When a spraying drone is packed for the road, each rear arm swings in beside the frame and needs a cradle that holds its tube without rattling and releases it by hand. The cradle stands on the flat outer face of a rail, which offers one 6.6 mm hole, 9 mm above the rail's lower edge, and the 45 mm tube's axis passes 3 mm below that hole, at 18° to that edge as seen from the side; at the hole the tube's near flank is 31.6 mm from the rail, and it runs away from the rail at 5.5°. A sideways jolt of 1 g on the 3.5 kg arm pushes about 140 N into the cradle; it lives outdoors among spray, and 40,000 are wanted yearly.

The tube must go in and out by hand for years, so I want a slightly springy part: PA6-GF30, injection moulded and parted in the middle of its 24 mm width.

A half-round seat of 25 mm radius leaves 2.5 mm round the tube, which takes up its 5.5° slant. Two straight lips run 14 mm on. Each has a 4 mm hole for a push-in rubber bumper 3.5 mm high. The bumpers' tips stand 42.8 mm apart, so a 45 mm tube squeezes past them by about 1 mm a side and is then held behind them.

That hold is too weak for the road. A jolt the other way pulls the arm outward with the same 140 N. From leg to bumper a lip is 28 mm long, and even on rigid bumpers it gives only 3 × 6,000 × 54 / 28³ = 44 N/mm, or 49 N when spread by 1.1 mm. With a friction of 0.8 the tube slips out at 2 × 49 × 0.8 = 78 N, little more than half the jolt. So each rear arm gets a buckled strap of soft webbing 10 mm wide, closed whenever the drone is packed. The legs are walls as wide as the clip, so the strap runs through the space between them along the tube; one end then goes over the tube, the other under it, and they are buckled on its outer side. The M6 × 40 bolt ends 16 mm from the rail and the seat's back lies 27 mm from it, which leaves the strap 11 mm to pass. The end nearer the arm's pivot crosses the rim of the tube's socket, about 3 mm high, which soft webbing follows. Each end takes about half the jolt, 70 N, and such webbing bears many times that. The strap is bought, and the clip needs no more shape for it. When the arm is out, the strap is buckled round the empty clip, so that it isn't lost.

Two spreading legs, 3 mm thick, carry the seat from a base 44 mm tall. At 140 N they are pressed with only 140 / (2 × 3 × 24) = 1 MPa; bending counts for more. The tube bears on the middle of the seat, between legs 33 mm apart, and its slant brings it down on one end first, so I count half the width: 140 × 33 / 4 / (12 × 3² / 6) = 64 MPa. The lowest 16 mm of the base hang below the rail, and the lower leg's 70 N bends them over the rail's edge, 15 mm away: 70 × 15 / (12 × 4² / 6) = 33 MPa. When the strap holds the arm against an outward jolt, the lower leg draws the base away from the rail, 18 mm from the nut's edge: 70 × 18 / (12 × 4² / 6) = 39 MPa. Moist PA6-GF30 bears about 100 MPa, so all three hold. The space between them leaves room for a nut on the 4 mm base, so one bolt through the rail holds the clip.

The model, in build123d:

```python
"""Rear clip. x runs out from the rail's face, y up, z across the clip's width.
The origin lies on that face, in the middle of the width and 3 mm below the bolt hole's axis.
The space between the legs takes the bolt's nut and, along z, the strap that holds the packed tube."""

from collections import defaultdict, namedtuple
from math import cos, radians, tan
from build123d import *

DRAFT = 1.0
FINE_DRAFT = 0.6                      # on faces that guide or seat
COVE = 1.1                            # radius of inside corners where a call gives no other; this clip's call gives 1.5, half its wall
Arm = namedtuple("Arm", "pivot lean heading length roll fold turned")
ARMS = {"front": Arm((207, -390, 494), 12.5, -27.5, 596, 18, 110, 0),
        "rear": Arm((207, 185, 363), 7, 42.5, 697, -4, 127, 180)}
TUBE_D = 45
TUBE_OFFSET = -14
INNER_X, SIDE_T = 150, 5
RAIL_SIZE = (56, 24)
CLIP_Y = 126
CLIP_W = 24
CLIP_R = 25
CLIP_LIP = 14
CLIP_X, CLIP_BOLTS = {"front": INNER_X, "rear": INNER_X + SIDE_T + RAIL_SIZE[1]}, {"front": (5.5, (11, -11)), "rear": (6.6, (3,))}
G34 = 26.44
Bore = namedtuple("Bore", "at along d depth tap ream", defaults=(0, False))
X = Vector(1, 0, 0)
Y = Vector(0, 1, 0)
PITCH = {3: 0.5, 4: 0.7, 5: 0.8, 6: 1.0, 8: 1.25, G34: 1.814}
RUN_OUT = {size: min(3 * pitch, 3.75) for size, pitch in PITCH.items()}
CUT = Mode.SUBTRACT


def outline(corners):
    """A face through corners (x, y), or (x, y, radius) where they are rounded."""
    clockwise = sum(a[0] * b[1] - a[1] * b[0] for a, b in zip(corners, [*corners[1:], corners[0]])) < 0
    face = Face(Wire.make_polygon([c[:2] for c in (corners[::-1] if clockwise else corners)]))
    for c in corners:
        if len(c) == 3:
            face = face.fillet_2d(c[2], [face.vertices().sort_by_distance((c[0], c[1], 0))[0]])
    return face


def level(z):
    return Plane.XY.offset(z)


def draw(plane, face, depth, draft=DRAFT, mode=Mode.ADD):
    """Extrudes the face off the plane, narrowing by the draft; a negative depth goes the other way."""
    body = extrude(face, amount=abs(depth), taper=draft, mode=Mode.PRIVATE).solid()
    body = plane * (body if depth > 0 else body.mirror(Plane.XY))
    if mode != Mode.PRIVATE:
        add(body, mode=mode)
    return body


def peg(at, along, d, length, draft=0):
    plane = Plane(at, z_dir=along)
    return Solid.make_cone(d / 2, d / 2 - length * tan(radians(draft)), length, plane) if draft else Solid.make_cylinder(d / 2, length, plane)


def drill(bores):
    """Drilled, reamed and tapped holes. A thread is drawn plain and ends its run-out short of the drill."""
    for b in bores:
        at, way = Vector(b.at), Vector(b.along).normalized()
        add([peg(at, way, b.d, b.depth), Solid.make_cone(b.d / 2, 0, 0.3 * b.d, Plane(at + way * b.depth, z_dir=way))], mode=CUT)
        if b.tap:
            add(peg(at, way, b.tap, b.depth - RUN_OUT[b.tap]), mode=CUT)


def cove(where, radius=COVE, bend=45):
    """Rounds those inside corners of the piece, as it stands so far, that `where` picks and that turn by more than `bend`."""
    normals = defaultdict(list)
    for face in faces():
        for edge in filter(where, face.edges()):
            normals[edge].append(face.normal_at(edge @ 0.5))
    sharp = {edge for edge, pair in normals.items() if pair[0].get_angle(pair[-1]) > bend}
    fillet([edge for edge in edges() if edge in sharp and edge.is_interior], radius)


def folded_tube_x(end, along):
    """The inner flank of the stowed tube, so far from the pivot along the frame."""
    slant = radians(90 - (ARMS[end].fold - abs(ARMS[end].heading)))
    return ARMS[end].pivot[0] + along * tan(slant) + (-TUBE_OFFSET - TUBE_D / 2) / cos(slant)


def clip_middle(end):
    return folded_tube_x(end, CLIP_Y - CLIP_W / 2) - CLIP_X[end] + CLIP_R


def clip_bores(end):
    d, places = CLIP_BOLTS[end]
    return [*(Bore((-1, y, 0), X, d, 6) for y in places), *(Bore((clip_middle(end) + CLIP_LIP / 2, j * (CLIP_R + 4), 0), -Y * j, 4, 5) for j in (1, -1))]


blank = False
end = "rear"
blank = blank

wall, mid = 3, clip_middle(end)
seat = mid - CLIP_R

def cradle(r, lips):
    lines = Wire.make_polygon([(mid, r), (mid + lips, r), (mid + lips, -r), (mid, -r)], close=False).edges()
    return Face(Wire([Edge.make_three_point_arc((mid, r), (mid - r, 0), (mid, -r)), *lines]))

with BuildPart() as clip:
    for j in (1, -1):
        draw(Plane.XY, outline([(0, -22, 2), (seat + 8, -17), (seat + 8, 17), (0, 22, 2)]), j * CLIP_W / 2, FINE_DRAFT)
        draw(level(j * CLIP_W / 2), outline([(4, wall - 21.6, 1), (seat + 10, wall - 17), (seat + 10, 17 - wall), (4, 21.6 - wall, 1)]),
             -j * CLIP_W / 2, FINE_DRAFT, CUT)
    for j in (1, -1):
        draw(Plane.XY, cradle(CLIP_R + wall, CLIP_LIP), j * CLIP_W / 2, FINE_DRAFT)
        draw(level(j * CLIP_W / 2), cradle(CLIP_R, CLIP_LIP + 6), -j * CLIP_W / 2, FINE_DRAFT, CUT)
    cove(lambda edge: edge.length > 10, 1.5)
    drill([] if blank else clip_bores(end))

result = clip.part
```
